- A carrier in a walking toy circles without turning. This link stops it from turning while leaving it free to rise, fall and travel both ways.
- Datum: the base's centre, at the height of its slots; x runs along the slots.
- Carrier: a knuckle up to 9.2 mm long across y, 4.2 mm thick, bored 2.1 for a 2 x 18 mm steel bar. Its centre circles at 3 mm radius about x = 6, z = 2.9, and it also slides 3 mm each way along the bar. On one of the robot's two carriers an arm 9 mm wide runs outward from the knuckle, over the link. Its underside rises from the knuckle's bottom to 0.3 mm above the bar's axis at 6.5 mm out, and goes on rising.
- Base: slots for a 2 x 22 mm steel pin, whose centre may lie from x = 13.2 to 20.9. Between them is a channel with walls at y = 9.1 on both sides, from z = -2.5 to +3.1. It is open above and below, and ends at x = 22.7. A twin link for the other carrier works in it beyond x = 0.
- Torque about the vertical: up to 0.17 N m.
- Greased; 60,000 a year.

With 11.5 mm between bar and pin, the pin travels from about 14.0 to 20.2 mm, inside the slots at both ends. The link tilts by up to 31 degrees as the knuckle rises.

Width is tight. The knuckle needs 9.2 + 6 = 15.2 mm and the walls are 18.2 apart. Two cheeks 1.3 mm thick, 18 mm over all, leave 15.4 inside and 0.1 at each wall.

When the carrier is up, the bar stands above the channel, and plain cheeks would leave the walls there. I therefore give each cheek a keel at the bar end. At full tilt it still reaches about 1.4 mm below the wall's top. The walls then take the torque as a pair of forces roughly 11 mm apart, some 15 N each.

The cheeks rub, so the link is moulded acetal. A low web near the heel joins them clear of the knuckle, and about 0.6 mm below the carrier's arm at the closest. Both steel pins are pressed into 1.96 mm bores.

The part in build123d (millimetres):

```python
"""Guide link. Two cheeks that slide between the channel's walls; their keels stay between them when the carrier is up.

The origin is the middle of the pin that runs in the base's slots; x runs to the bar, so toward the base's centre and against the brief's x. z is up.
"""

import math
from build123d import *

ARC = "arc"  # marks the middle point of an arc in an outline
DRAFT, LEAST_DRAFT = 1.0, 0.6  # degrees
PRESS = 0.04
LEAD_IN = 0.3  # chamfer at the mouth of a bore
GUIDE = 11.5
GUIDE_CHEEK = 1.3
GUIDE_BAR = 18
SHAFT_D = 2


def toward(point, length, angle):
    return point[0] + length * math.cos(math.radians(angle)), point[1] + length * math.sin(math.radians(angle))


XY = Plane.XY
XZ = Plane((0, 0, 0), (1, 0, 0), (0, -1, 0))  # sketches in x and z; its levels are -y


def filled(edges):
    face = Face(Wire(edges))
    return face if face.normal_at().Z > 0 else -face


def outline(points):
    """A sketch through corners (u, v), rounded corners (u, v, radius) and middles of arcs (u, v, ARC)."""
    spots, path = [Vector(p[0], p[1]) for p in points], []
    for i, point in enumerate(points):
        kind = point[2] if len(point) > 2 else 0
        if kind in (0, ARC):
            path.append((spots[i], kind == ARC))
            continue
        back, on = (spots[i - 1] - spots[i]).normalized(), (spots[(i + 1) % len(spots)] - spots[i]).normalized()
        half = math.radians(back.get_angle(on)) / 2
        reach, rise = kind / math.tan(half), kind / math.sin(half) - kind
        path += [(spots[i] + back * reach, False), (spots[i] + (back + on).normalized() * rise, True), (spots[i] + on * reach, False)]
    edges = []
    for i, (spot, middle) in enumerate(path):
        after, bent = path[(i + 1) % len(path)]
        if middle:
            edges.append(Edge.make_three_point_arc(path[i - 1][0], spot, after))
        elif not bent and (after - spot).length > 1e-6:
            edges.append(Edge.make_line(spot, after))
    return filled(edges)


def belt(circles):
    """The sketch that a taut belt makes round circles (u, v, radius), listed anticlockwise; a negative radius presses it in."""
    sides = []
    for (u, v, r), (u2, v2, r2) in zip(circles, circles[1:] + circles[:1]):
        sides.append(math.degrees(math.atan2(v2 - v, u2 - u) - math.acos((r - r2) / math.hypot(u2 - u, v2 - v))))
    points = []
    for i, (u, v, r) in enumerate(circles):
        wrap = (sides[i] - sides[i - 1]) % 360 if r > 0 else -((sides[i - 1] - sides[i]) % 360)
        points += [toward((u, v), r, sides[i - 1]), (*toward((u, v), r, sides[i - 1] + wrap / 2), ARC), toward((u, v), r, sides[i])]
    return outline(points)


def disc(d, at=(0, 0)):
    return Face(Wire.make_circle(d / 2, Plane((at[0], at[1], 0))))


def rect(u0, v0, u1, v1, r=0):
    return outline([(u0, v0, r), (u1, v0, r), (u1, v1, r), (u0, v1, r)])


def drafted(sketch, start, end, plane=XY, draft=DRAFT):
    """The sketch extruded from one level of the plane to another, narrowing by its draft."""
    way = plane.z_dir * math.copysign(1, end - start)
    solid = Solid.extrude(plane.offset(start) * sketch.faces()[0], way * abs(end - start))
    walls = [f for f in solid.faces() if abs(f.normal_at().dot(way)) < 1e-6]
    return solid.draft(walls, Plane(plane.offset(start).origin, z_dir=way), draft) if draft else solid


def parted(sketch, low, parting, high, plane=XY, draft=DRAFT):
    """The sketch extruded both ways from a mould's parting level."""
    return drafted(sketch, parting, low, plane, draft).fuse(drafted(sketch, parting, high, plane, draft))


def turned(points, plane=XY):
    """A profile of radii and levels, revolved about the plane's normal."""
    return plane.location * Solid.revolve(XZ * outline(points), 360, Axis.Z)


def pad(sketch, start, end, plane=XY, draft=DRAFT):
    add(drafted(sketch, start, end, plane, draft))


def holes(d, places, mouth, floor, plane=XY, draft=0):
    add([drafted(disc(d, at), mouth, floor, plane, draft) for at in places], mode=Mode.SUBTRACT)


def lead_ins(d, places, mouth, way, plane=XY, size=LEAD_IN):
    """Chamfers the mouths of bores that run from a level in the given direction."""
    cone = turned([(0, mouth), (d / 2 + size, mouth), (d / 2 - 0.1, mouth + way * (size + 0.1)), (0, mouth + way * (size + 0.1))])
    add([plane.location * Pos(*at) * cone for at in places], mode=Mode.SUBTRACT)


def seats(d, places, mouth, floor, plane=XY, through=False):
    """Bores with a lead-in; at both ends, if they are entered from both."""
    way = math.copysign(1, floor - mouth)
    holes(d, places, mouth, floor, plane)
    lead_ins(d, places, mouth, way, plane)
    if through:
        lead_ins(d, places, floor, -way, plane)


GUIDE_WEB = (1.6, -1.8, 5.4, -0.5)

half, side = GUIDE_BAR / 2, drafted(belt([(0, 0, 1.9), (GUIDE - 0.5, -2.8, 1.6), (GUIDE, 0, 1.9)]), -12, 12, XZ, 0)
with BuildPart() as link:
    for way in (-1, 1):
        add(side & parted(rect(-3, way * (half - GUIDE_CHEEK), GUIDE + 3, way * half), -5, 0, 3, draft=LEAST_DRAFT))
    pad(rect(*GUIDE_WEB), 0.5 - half, half - 0.5, XZ, 0)
    seats(SHAFT_D - PRESS, [(0, 0), (GUIDE, 0)], -half, half, XZ, through=True)

result = link.part
```
